- The turning body of a robot arm: it carries the shoulder and two motors over the base.
- Datum: its underside, on the upright axis J1; x ahead, y left, z up.
- J1's reducer from below: body Ø199, 28 deep; fourteen M10 on Ø228.
- Above it, a Ø164 gear at z 37 to 57 and its bearing, Ø95, from z 62. Cables rise through a Ø72 collar.
- J1's motor stands upright at y 104, face at z 94: pilot 110, four M8 on Ø145.
- J2's level axis: x 170, z 247. Reducer on the right, face at y −58: body Ø186, 34 deep; sixteen M10 on Ø212. Motor on the left, face at y 40, same pattern as J1's.
- Two Ø22 stop pins for J2, 146 from its axis, at 216° and 269° from x toward z.
- A Ø22 base pin, 178 from J1, z −13 to 27, must stop the turret near ±170°.
- Peak torque: J1 2,450 N m, J2 3,060 N m.
- Sand, water; 400 a year.

Two reducers, two motors and a gear train need bores that stay in line, inside a closed grease space. One ductile iron sand casting gives all of that. Its weight stands over J1, so the shoulder motor doesn't lift it, and iron is more than twice as stiff as aluminium.

A round disc over J1 runs into a column that leans forward to the shoulder. In its middle the column is about 150 × 80 mm. J2's peak torque bends it at roughly 15 MPa, so stiffness sets the size, and a pocket in its left side saves iron.

The mould parts on the upright plane through J1. Cores form both gear chambers, and 3 mm of stock is left on the milled faces. The room round J1's pinion ends at y 145, so that its floor lies wholly over the disc. At y 159 it would pass the disc's rim with a floor only 3 mm thick, too thin for a cored wall that holds grease. The pocket's sides open by 2° toward the left, because straight ones wouldn't leave the sand cleanly.

J2's stop pins sit 40 deep in bosses beside the reducer's seat. The sloping front side of the column's pocket stands far enough back to leave 10 mm of iron beside the hole at 269°. Were that side 15 mm further forward, the hole would break 2 mm into the pocket over its last 8 mm. A lug on the disc's rim, 18 mm thick at its root and 16 at its tip, meets the base's pin. Paint covers all but the machined seats.

The part in build123d (millimetres):

```python
"""Turret. Here z counts from the floor: the brief's datum, the underside, lies at z 258."""

import functools
import math
from bisect import bisect
from collections import namedtuple
from itertools import accumulate
from build123d import *

PLATE_T = 25  # floor plate
J2_X, J2_H = 170, 480  # shoulder: ahead of J1, above the foot
J2_Z = PLATE_T + J2_H


def facing(way, at, u=0, v=0):
    """A face that looks along an axis ("+x" to "-z") at that coordinate; u and v are its other two coordinates, in the order x, y, z."""
    k, sign = "xyz".index(way[1]), 1 if way[0] == "+" else -1
    origin = [*(u, v)[:k], at, *(u, v)[k:]]
    return Plane(origin, x_dir=(0, 1, 0) if k == 0 else (1, 0, 0), z_dir=[sign * (i == k) for i in range(3)])


def polar(r, angle):
    return r * math.cos(math.radians(angle)), r * math.sin(math.radians(angle))


def ring(pcd, n, start=0):
    return tuple(polar(pcd / 2, start + 360 * k / n) for k in range(n))


def three_groups(pcd, n, step, start=0):
    """The bolts of a cycloidal reducer's carrier stand in three groups, between its cranks."""
    return tuple(polar(pcd / 2, start + 120 * g + step * (k - (n - 1) / 2)) for g in range(3) for k in range(n))


def corners(w, h, x=0, y=0):
    return [(x + a * w / 2, y + b * h / 2) for a, b in ((1, 1), (-1, 1), (-1, -1), (1, -1))]


def turned(outline):
    """A body of revolution about z from (radius, z) points; a third number rounds that corner."""
    with BuildPart() as round_body:
        revolve(Plane.XZ * rounded_outline(outline), Axis.Z)
    return round_body.part


def drafted(outline, length, draft=2.0):
    """A flat outline drawn out along its normal, narrowing by the draft."""
    return Solid.extrude_taper(outline, outline.normal_at() * length, draft)


def rounded_outline(points):
    """A face in XY from (x, y) or (x, y, corner radius) points."""
    with BuildSketch() as sketch:
        Polygon(*[p[:2] for p in points], align=None)
        for x, y, *r in points:
            if any(r):
                fillet(sketch.vertices().sort_by_distance((x, y, 0))[0], *r)
    face = sketch.sketch.face()
    return face if face.normal_at().Z > 0 else -face


def pad(w, h, r, x=0, y=0):
    """A rectangular face in XY with round corners."""
    return rounded_outline([(*p, r) for p in corners(w, h, x, y)])


def egg(x0, r0, x1, r1):
    """A face in XY round two circles on the x axis."""
    a = math.degrees(math.acos((r0 - r1) / (x1 - x0)))
    (p, q), (u, v) = polar(r0, a), polar(r1, a)
    return Face(Wire([Edge.make_three_point_arc((x0 + p, q), (x0 - r0, 0), (x0 + p, -q)), Edge.make_line((x0 + p, -q), (x1 + u, -v)),
                      Edge.make_three_point_arc((x1 + u, -v), (x1 + r1, 0), (x1 + u, v)), Edge.make_line((x1 + u, v), (x0 + p, q))]))


def section(x, y0, y1, z0, z1, n, mid, slope, taper):
    """The outline across X at x: y0 to y1 wide at height mid, z0 to z1 high. n: 2 an ellipse, 6 nearly square. Both halves lean in from mid by slope, the draft; taper lowers it toward y0."""
    y, half, edges = (y0 + y1) / 2, (y1 - y0) / 2, []
    for high, power in zip((z1 - mid, z0 - mid), n):
        lean = min(slope * abs(high), 0.6 * half)
        turns = [k * math.pi / 400 for k in range(401)]
        rise = [abs(math.sin(t)) ** (2 / power) if 0 < k < 400 else 0 for k, t in enumerate(turns)]
        across = [math.copysign(abs(math.cos(t)) ** (2 / power), math.cos(t)) for t in turns]
        fine = [Vector(x, y + (half - lean * r) * c, mid + high * r * (1 - taper * (1 - c) / 2)) for c, r in zip(across, rise)]
        run = [0, *accumulate((b - a).length for a, b in zip(fine, fine[1:]))]
        spots = [(bisect(run, s := run[-1] * k / 16) - 1, s) for k in range(1, 16)]
        points = [fine[0], *(fine[i] + (fine[i + 1] - fine[i]) * ((s - run[i]) / (run[i + 1] - run[i])) for i, s in spots), fine[-1]]
        ways = [Vector(0, -lean, way * high).normalized() * (run[-1] / 16) for way in (1, -1)]
        edges.append(Edge.make_spline(points, ways, parameters=list(range(17)), scale=False))
    return Wire(edges)


def even(rows):
    """Rows at even steps, on curves that pass through the given ones and never overshoot them."""
    flat = [(*r[:5], *(r[5] if isinstance(r[5], tuple) else (r[5], r[5])), r[6]) for r in rows]
    steps = [math.hypot(b[0] - a[0], max(abs(v - u) for u, v in zip(a[1:5], b[1:5]))) for a, b in zip(flat, flat[1:])]
    rates = [[(v - u) / h for u, v in zip(a, b)] for a, b, h in zip(flat, flat[1:], steps)]
    slopes = [rates[0], *([2 * p * q / (p + q) if p * q > 0 else 0 for p, q in zip(a, b)] for a, b in zip(rates, rates[1:])), rates[-1]]
    out, count = [], min(max(round(sum(steps) / 15), 12), 40)
    for i in range(count):
        s, k = i * sum(steps) / (count - 1), 0
        while k < len(steps) - 1 and s > steps[k]:
            s, k = s - steps[k], k + 1
        t, h = s / steps[k], steps[k]
        r = [(1 + 2 * t) * (1 - t) ** 2 * a + t * (1 - t) ** 2 * h * p + t * t * (3 - 2 * t) * b + t * t * (t - 1) * h * q for a, b, p, q in zip(flat[k], flat[k + 1], slopes[k], slopes[k + 1])]
        out.append((*r[:5], (r[5], r[6]), r[7]))
    return out


def body(rows, wall=0.0, taper=0.0, draft=2.0, at=Plane.XY):
    """A smooth solid along X through rows (x, y0, y1, z0, z1, n), parted at z = 0. With wall: the room inside."""
    rows = [(*r, 0) for r in rows]
    if wall:
        slope = lambda k, i: (rows[min(k + 1, len(rows) - 1)][i] - rows[max(k - 1, 0)][i]) / (rows[min(k + 1, len(rows) - 1)][0] - rows[max(k - 1, 0)][0])
        rows = [(r[0], *(r[i] + wall * math.hypot(1, slope(k, i)) * (1 if i % 2 else -1) for i in range(1, 5)), *r[5:]) for k, r in enumerate(rows)]
    rows = even(rows)
    near = [(rows[max(k - 1, 0)], rows[min(k + 1, len(rows) - 1)]) for k in range(len(rows))]
    steep = [min(math.hypot(1, max(abs(b[1] - a[1]), abs(b[2] - a[2])) / (b[0] - a[0])), 4) for a, b in near]
    return Solid.make_loft([at * section(*r, math.tan(math.radians(draft)) * s, taper) for r, s in zip(rows, steep)])


Bolts = namedtuple("Bolts", "spots m length grip sunk", defaults=(0,))
Size = namedtuple("Size", "pitch clear head cbore key")
METRIC = {3: Size(0.5, 3.4, 5.5, 6.5, 2.5), 4: Size(0.7, 4.5, 7, 8, 3), 5: Size(0.8, 5.5, 8.5, 10, 4), 6: Size(1, 6.6, 10, 11, 5), 8: Size(1.25, 9, 13, 15, 6),
          10: Size(1.5, 11, 16, 18, 8), 12: Size(1.75, 13.5, 18, 20, 10), 16: Size(2, 17.5, 24, 26, 14)}
Dowel = namedtuple("Dowel", "spot d length sunk")
CENTRE = [(0, 0)]
FIT = 0.04  # half of it opens the gear bearing's bore
LEAD = 0.5  # lead-in chamfer
STOCK = 3  # left on castings for the mill
PLUG_M, PLUG_PITCH, PLUG_L = 10, 1, 8  # grease plug DIN 908 M10x1
ZERO_PIN = 8


def thread_depth(b):
    return math.ceil(b.length - b.grip + 1.5 * METRIC[b.m].pitch + 0.2)


def drill_depth(b):
    return math.ceil(thread_depth(b) + 2 * METRIC[b.m].pitch)


def tap_drill(m, pitch=None):
    return round(m - (pitch or METRIC[m].pitch) + 0.01, 1)


def sunk_in(face, spots, tool):
    with Locations(face):
        with Locations(*spots):
            add(tool, mode=Mode.SUBTRACT)


def tapped(face, b, through=0):
    """Threads under the parting face: blind, or through that thickness."""
    r, core, deep = b.m / 2, tap_drill(b.m) / 2, drill_depth(b)
    blind = [(r, -thread_depth(b)), (core, -thread_depth(b)), (core, -deep), (0, -deep - 0.36 * core)]
    sunk_in(face, b.spots, turned([(0, 0), (r, 0), *([(r, -through), (0, -through)] if through else blind)]))


def drilled(face, spots, d, depth, point=False):
    sunk_in(face, spots, turned([(0, 0), (d / 2, 0), (d / 2, -depth), (0, -depth - 0.18 * d * point)]))


def bored(face, steps, spots=CENTRE):
    """A stepped bore of (diameter, depth) steps, each with a lead-in."""
    outline, top = [(0, 0)], 0
    for d, depth in steps:
        outline += [(d / 2 + LEAD, -top), (d / 2, -top - LEAD), (d / 2, -depth)]
        top = depth
    sunk_in(face, spots, turned([*outline, (0, -top)]))


def faced(face, outline=None, height=30):
    """Takes off the stock over a face, within an outline or all over."""
    extrude(face * (outline or pad(2000, 2000, 0)), amount=height, mode=Mode.SUBTRACT)


def disc(d, x=0, y=0):
    return Face(Wire.make_circle(d / 2, Plane((x, y, 0))))


def roof(face, half, parting="x", at=0, reach=400):
    """What lies over the stock of a face that stands along the pull: the stock is ridged on the parting, which runs along the face's x or y."""
    rise = STOCK + half * math.tan(math.radians(1.3))
    drop = reach * math.tan(math.radians(1.3))
    gable = rounded_outline([(at - reach, rise - drop, 0), (at, rise, 0), (at + reach, rise - drop, 0), (at + reach, rise + 60, 0), (at - reach, rise + 60, 0)])
    across = Plane((-reach, 0, 0), x_dir=(0, 1, 0), z_dir=(1, 0, 0)) if parting == "x" else Plane((0, reach, 0), x_dir=(1, 0, 0), z_dir=(0, -1, 0))
    return face.location * Solid.extrude(across * gable, across.z_dir * 2 * reach)


def parted(face, outline, up, down, draft=1.5):
    """A rib or pad drawn both ways from the parting."""
    halves = [drafted(side, length, draft) for side, length in ((face * outline, up), (-(face * outline), down)) if length]
    return halves[0] + halves[1:] if up and down else halves[0]


def blend(solid, into, radius):
    """Joins a solid to the part being built, with a fillet along the seam."""
    add(solid)
    fillet(into.edges(Select.NEW), radius)


def port(face, spots, depth, m=PLUG_M, pitch=PLUG_PITCH, thread_l=PLUG_L + 2, point=0.36):
    """A fine thread with a drilling behind it."""
    core = tap_drill(m, pitch) / 2
    sunk_in(face, spots, turned([(0, 0), (m / 2, 0), (m / 2, -thread_l), (core, -thread_l), (core, -depth), (0, -depth - point * core)]))


STOP_D = 22
STOP_SUNK = 40
STOP_BOSS = 44


def stop_hole(face, spots=CENTRE):
    drilled(face, spots, STOP_D, STOP_SUNK + 1, point=True)


Servo = namedtuple("Servo", "name flange plate length pilot pilot_h pcd m shaft shaft_l end_m grams seal", defaults=(0,))
SERVO_130 = Servo("AC servo motor 3 kW 400 V, 9.5 N m, 5000 rpm, flange 130, with FKM shaft seal, 24 V brake, thermal protector and absolute encoder", 130, 12, 205, 110, 6, 145, 8, 22, 55, 8, 12500, 40)


def servo_bolts(s, length):
    return Bolts(ring(s.pcd, 4, 45), s.m, length, s.plate)


Cycloid = namedtuple("Cycloid", "name ratio outside flange body depth output out_z sun o_ring case_bolts out_bolts dowel grams")
J1_UNIT = Cycloid("cycloidal reducer, hollow, size 100, 36.75 to 1, 980 N m", 36.75, 250, 22, 199, 28, 176, 52, 85, 110,
                  Bolts(ring(228, 14), 10, 30, 12, 10), Bolts(three_groups(146, 3, 20, 30), 12, 40, 22), Dowel(polar(73, 330), 10, 24, 12), 17500)
J2_UNIT = Cycloid("cycloidal reducer, size 125, 145.6 to 1, 1225 N m", 145.6, 234, 22, 186, 34, 160, 42, 19, 90,
                  Bolts(ring(212, 16, 11.25), 10, 30, 12, 10), Bolts(three_groups(125, 4, 20, 60), 12, 40, 22), Dowel(polar(62.5, 120), 12, 30, 17), 13900)
INPUT_HUB = 40  # the input gears' hubs, on which the lip seals run
INPUT_SEAL = (INPUT_HUB, 62, 7)
TURRET_Z = 258  # the turret's underside
J1_SEAT = facing("-z", TURRET_Z)
TUBE_D = 60
TUBE_TOP = 343
J1_ZERO = polar(138.5, 150)
PORT_SPOT_D = 18
HARNESS_COLLAR_D = 72
HARNESS_GLAND_D = 74
J1_MODULE, J1_TEETH = 2, (24, 80)  # pinion and centre gear
J1_CENTRES = J1_MODULE * sum(J1_TEETH) / 2
PAD_Z = 352
PAD = Plane.XY.offset(PAD_Z)
J1_MOTOR_BOLTS = servo_bolts(SERVO_130, 25)
GEAR_Z = 295
GEAR_W = 20
CHAMBER_Z = GEAR_Z + GEAR_W + 5
GEAR_BEARING = (75, 95, 10)  # 6815 over the gear: tight on its hub, floating in the turret
TUBE_SEAL = (TUBE_D, 80, 8)
SHOULDER_Y, SHOULDER_BACK_Y, J2_MOTOR_Y, SHOULDER_R = -58, 8, 40, 122
J2_MOTOR_BOSS = (144, 144, 20)
J2_SEAT = facing("-y", SHOULDER_Y, J2_X, J2_Z)
J2_BACK = facing("+y", J2_MOTOR_Y, J2_X, J2_Z)
J2_MOTOR_BOLTS = servo_bolts(SERVO_130, 25)
UPRIGHT = Plane((0, 0, 0), x_dir=(0, 0, 1), z_dir=(0, 1, 0))
WEB_ROWS = [(285, -15, 138, -88, 56, 2.6), (325, 20, 162, -73, 40, 3), (365, 42, 194, -59, 22, 3.6), (415, 51, 228, -54, 9, 4.2), (475, 62, 262, -52, 6, 4.5)]  # z; x from, to; y from, to
WEB_POCKET = [(84, 334, 10), (127, 334, 10), (164, 388, 10), (84, 412, 10)]  # x, z at its open end; the sloping front side keeps clear of J2's stop pin
J2_STOP_R = 146
J2_STOPS = [polar(J2_STOP_R, a) for a in (216, 269)]
J2_SEAT_D = 2 * J2_STOP_R + STOP_BOSS + 6
J2_ZERO_R, J2_ZERO_ANGLE, ZERO_BOSS = 134, 16, 22  # behind the upright
J2_ZERO = polar(J2_ZERO_R, 90 + J2_ZERO_ANGLE)
J1_LUG, J1_LUG_L = (24, 56, 8, -106, TURRET_Z + 17), 150
J1_LUG_FACE, J1_LUG_BOLT = facing("-x", J1_LUG[3] - J1_LUG[0] / 2, -136, TURRET_Z + 20), Bolts(CENTRE, 6, 8, 0)  # for a dog that narrows J1's range
BRACKET_FACE = facing("+z", 334, 10, -108)
BRACKET_BOLTS = Bolts([(-16, 0), (16, 0)], 6, 12, 3)
SHOULDER_PADS = (0, 90)  # angles of the two pads on the shoulder's rim
SHOULDER_PAD_R, SHOULDER_PAD_Y = 128, -26
SHOULDER_PAD_BOLT = Bolts(CENTRE, 10, 10, 0)
J1_PORT, J2_PORT, J2_PORT_L = (-56, -28), facing("+y", SHOULDER_BACK_Y, J2_X, J2_Z - 86), 28


def shoulder_pad(angle):
    x, z = polar(1, angle)
    return Plane((J2_X + SHOULDER_PAD_R * x, SHOULDER_PAD_Y, J2_Z + SHOULDER_PAD_R * z), x_dir=(0, 1, 0), z_dir=(x, 0, z))


@functools.cache
def turret_blank():
    """The outside as cast, parted on the arm's middle plane."""
    near, middle = facing("-y", 0), facing("-y", 0, J2_X, J2_Z)
    deep, back = -SHOULDER_Y + STOCK, -SHOULDER_BACK_Y - STOCK
    with BuildPart() as blank:
        with BuildSketch(Plane.XZ):
            with BuildLine():
                Polyline((0, 334), (0, TURRET_Z - 10), (157, TURRET_Z - 10), (155, 290))
                Spline((155, 290), (140, 314), (100, 328), (0, 334), tangents=((-0.05, 1), (-1, 0.05)))
            make_face()
        revolve(axis=Axis.Z)
        motor_pad = parted(near, pad(150, 76, 14, 0, PAD_Z - 30), 52, J1_CENTRES + 70).solid()
        blend(motor_pad.fillet(11, motor_pad.faces().sort_by(Axis.Y)[0].edges()), blank, 8)
        blend(body(WEB_ROWS, at=UPRIGHT), blank, 8)
        blend(middle.location * turned([(0, back), (SHOULDER_R + 1.5, back, 7), (SHOULDER_R + 2, 0), (SHOULDER_R, deep), (0, deep)]), blank, 8)
        blend(drafted(facing("+y", 0, J2_X, J2_Z) * pad(*J2_MOTOR_BOSS), J2_MOTOR_Y + STOCK), blank, 4)
        add(parted(near, pad(66, 44, 8, BRACKET_FACE.origin.X, BRACKET_FACE.origin.Z - 15), 122, 0))
        add(parted(near, pad(*J1_LUG), J1_LUG_L, 0))
        for angle in SHOULDER_PADS:
            add(parted(middle.rotated((0, -angle, 0)), pad(24, 36, 6, SHOULDER_PAD_R - 8), 46, 4))
        for spot in J2_STOPS:
            add(parted(middle, disc(STOP_BOSS + 3, *spot), deep, 0))
        add(parted(middle, egg(J2_ZERO_R - 12, ZERO_BOSS / 2 + 2, J2_ZERO_R, ZERO_BOSS / 2).rotate(Axis.Z, 90 + J2_ZERO_ANGLE), deep, 0))
        add(roof(J1_SEAT, 120), mode=Mode.SUBTRACT)
    return blank.part


@functools.cache
def turret_rooms():
    """The cored gear chambers of J1 and J2, and the pocket in the left side of the web."""
    r, seat = J1_UNIT.body / 2 - STOCK, TURRET_Z + J1_UNIT.depth
    first = turned([(0, TURRET_Z - 12), (r, TURRET_Z - 12), (r - 1, seat - 2), (90, seat - 2), (89, CHAMBER_Z, 5), (0, CHAMBER_Z)])
    first += Solid.extrude(Plane.XY.offset(GEAR_Z - 4) * pad(108, 84, 14, 0, J1_CENTRES - 1), (0, 0, 38))  # round the pinion; ends inside the disc's rim
    r, floor = J2_UNIT.body / 2 - STOCK, -J2_UNIT.depth - 6
    back = SHOULDER_Y - J2_MOTOR_Y
    second = turned([(0, 5), (r, 5), (r - 1, floor, 3), (53, floor, 3), (52, back + 26, 3), (22, back + 26), (21, back - 5), (0, back - 5)])
    pocket = drafted(facing("-y", 44) * rounded_outline(WEB_POCKET), 70)  # narrows to its floor at y -26
    return first, J2_SEAT.location * second, pocket.fillet(5, pocket.faces().sort_by(Axis.Y)[0].edges())


def motor_bore(s):
    """A motor's pilot, the lip seal behind it, and the way through."""
    return [(s.pilot, s.pilot_h + 1), (INPUT_SEAL[1], s.pilot_h + 1.5 + INPUT_SEAL[2]), (INPUT_HUB + 10, 32)]


J1_BORE = [(J1_UNIT.body, J1_UNIT.depth + 1)]
J2_BORE = [(J2_UNIT.body, J2_UNIT.depth + 1)]
CHAMBER = facing("-z", CHAMBER_Z)
TUBE_BORE_STEPS = [(GEAR_BEARING[1] + FIT / 2, GEAR_BEARING[2] + 1), (TUBE_SEAL[1], TUBE_TOP - CHAMBER_Z), (HARNESS_COLLAR_D, 46)]
PINION_BORE = [(SERVO_130.pilot, SERVO_130.pilot_h + 1), (60, PAD_Z - GEAR_Z + 6)]
J1_MOTOR_FACE = facing("+z", PAD_Z, 0, J1_CENTRES)
GLAND_WAY, GLAND_WAY_D = Plane.XY.offset(394), HARNESS_GLAND_D + 4  # past the root of J2's stop boss
PAD_SPOT, BRACKET_SPOT, J2_MOTOR_SPOT = (160, 152, 11), (84, 60, 11), 192

with BuildPart() as turret:
    add(turret_blank())
    add(turret_rooms(), mode=Mode.SUBTRACT)
    faced(J1_SEAT)
    bored(J1_SEAT, J1_BORE)
    tapped(J1_SEAT, J1_UNIT.case_bolts)
    bored(CHAMBER, TUBE_BORE_STEPS)
    faced(GLAND_WAY, disc(GLAND_WAY_D), 50)
    faced(J1_MOTOR_FACE, pad(*PAD_SPOT))
    bored(J1_MOTOR_FACE, PINION_BORE)
    tapped(J1_MOTOR_FACE, J1_MOTOR_BOLTS)
    faced(PAD, disc(PORT_SPOT_D, *J1_PORT), 12)
    port(PAD, [J1_PORT], PAD_Z - CHAMBER_Z + 2)
    faced(BRACKET_FACE, pad(*BRACKET_SPOT), 30)
    tapped(BRACKET_FACE, BRACKET_BOLTS)
    drilled(J1_SEAT, [(J1_ZERO[0], -J1_ZERO[1])], ZERO_PIN, CHAMBER_Z - TURRET_Z + 4)
    tapped(J1_LUG_FACE, J1_LUG_BOLT, through=J1_LUG[0])
    faced(J2_SEAT, disc(J2_SEAT_D), 40)
    bored(J2_SEAT, J2_BORE)
    tapped(J2_SEAT, J2_UNIT.case_bolts)
    stop_hole(J2_SEAT, J2_STOPS)
    drilled(J2_SEAT, [J2_ZERO], ZERO_PIN, -SHOULDER_Y)
    faced(J2_BACK, disc(J2_MOTOR_SPOT), 10)
    bored(J2_BACK, motor_bore(SERVO_130))
    tapped(J2_BACK, J2_MOTOR_BOLTS)
    faced(J2_PORT, disc(PORT_SPOT_D), 10)
    port(J2_PORT, CENTRE, J2_PORT_L)
    for angle in SHOULDER_PADS:
        faced(shoulder_pad(angle), pad(90, 50, 0), 10)
        tapped(shoulder_pad(angle), SHOULDER_PAD_BOLT)

result = turret.part
```
